Design the first reduction gear of a hobby servo. It turns freely on a fixed 2 mm steel pin; z = 0 is the pad it rests on.
- Driven by a brass pinion 9 mm away: 11 teeth, module 0.3, 20°, shift +0.35, teeth from z -0.8 to 1.7.
- Drives a wheel on that same axis: 35 teeth, module 0.4, 25°, shift -0.25, teeth from z 1.4 to 2.8, with 0.2 mm of upward float.
- On the opposite side, 11 mm away, a skirt of 13.2 mm diameter turns above z 1.5.
- Another gear turns on the same pin from z 3.3 up.
- Tooth loads at stall: 3 N in, 11 N out. Speed 3,200 rpm, both ways, greased.
- Play on the pin adds to play at the servo's horn, so keep it within a few hundredths.

Both meshes share the 9 mm centres. Module 0.3 gives 60 teeth, less 11, so the wheel has 49. Module 0.4 gives 45, less 35, so the pinion has 10. Opposite profile shifts keep the centres standard and thicken the small pinion's teeth.

The wheel is wide but lightly loaded, so it can be thin. At 1.1 mm it passes 0.3 mm under the wheel it drives and 0.4 mm under the skirt. The pinion runs on up to 3.2 mm, which covers its mate with the float and leaves 0.1 mm below the next gear.

Wheel and pinion are one moulding in glass-filled nylon, with all teeth in one mould half, so they stay concentric. The gate feeds a disc of material across the bore. Drill and reamer remove it and bring the bore to 2.03 mm, 0.03 mm over the pin, and no gate stub is left to rub on the pad.

CAD program (build123d, mm):

```python
"""First gear."""

from math import acos, cos, degrees, pi, radians, tan
from typing import NamedTuple
from build123d import *

class Teeth(NamedTuple):
    """Shift, head, foot and thinning are in modules. The flank runs from foot under the shifted pitch circle to head above it."""
    count: int
    module: float
    shift: float
    head: float
    foot: float
    thinning: float  # this gear's share of the backlash
    pressure_angle: float = 25

    @property
    def pitch_r(self):
        return self.count * self.module / 2

    @property
    def tip_r(self):
        return self.pitch_r + (self.shift + self.head) * self.module

    @property
    def foot_r(self):
        return self.pitch_r + (self.shift - self.foot) * self.module


FIRST_WHEEL = Teeth(49, 0.3, -0.35, 1, 0.8, 0.08, 20)
FIRST_PINION = Teeth(10, 0.4, 0.25, 0.85, 0.8, 0.05)
FIRST_FACE = 1.1
FIRST_H = 3.2
CENTRE_BORE = 2.03


def level(z, x=0):
    return Plane(origin=(x, 0, z))


def gear_outline(teeth, z=0, turn=0):
    """Involute teeth, with one arc from flank to flank as the root; unturned, a tooth points along +x."""
    alpha = radians(teeth.pressure_angle)
    base_r = teeth.pitch_r * cos(alpha)
    start_r = max(base_r, teeth.foot_r)
    half_at_base = (pi / 2 + 2 * teeth.shift * tan(alpha) - teeth.thinning) / teeth.count + tan(alpha) - alpha

    def flank(r, middle, side):
        roll = acos(min(base_r / r, 1))
        return Vector(r, 0).rotate(Axis.Z, middle + side * degrees(half_at_base - tan(roll) + roll))

    radii = [start_r + (teeth.tip_r - start_r) * share for share in (0, 0.15, 0.4, 0.7, 1)]
    step, foot = 360 / teeth.count, flank(teeth.foot_r, 0, 1)
    with BuildLine() as tooth:
        for side in (-1, 1):
            Spline([flank(r, 0, side) for r in radii])
            if teeth.foot_r < start_r:
                Line(flank(teeth.foot_r, 0, side), flank(start_r, 0, side))
        RadiusArc(flank(teeth.tip_r, 0, -1), flank(teeth.tip_r, 0, 1), -teeth.tip_r)
        TangentArc(foot, flank(teeth.foot_r, step, -1), tangent=-foot.rotate(Axis.Z, -degrees(acos(base_r / start_r))))
    with BuildSketch(level(z)) as outline:
        make_face([edge.rotate(Axis.Z, turn + k * step) for k in range(teeth.count) for edge in tooth.edges()])
    return outline.sketch


def gap_toward(teeth, angle):
    """The turn that sets a gap of a pinion toward its wheel."""
    return angle + 180 / teeth.count


bore = CENTRE_BORE

with BuildPart() as gear:
    extrude(gear_outline(FIRST_WHEEL), amount=FIRST_FACE)
    extrude(gear_outline(FIRST_PINION, FIRST_FACE, gap_toward(FIRST_PINION, 0)), amount=FIRST_H - FIRST_FACE)
    Hole(bore / 2)

result = gear.part
```
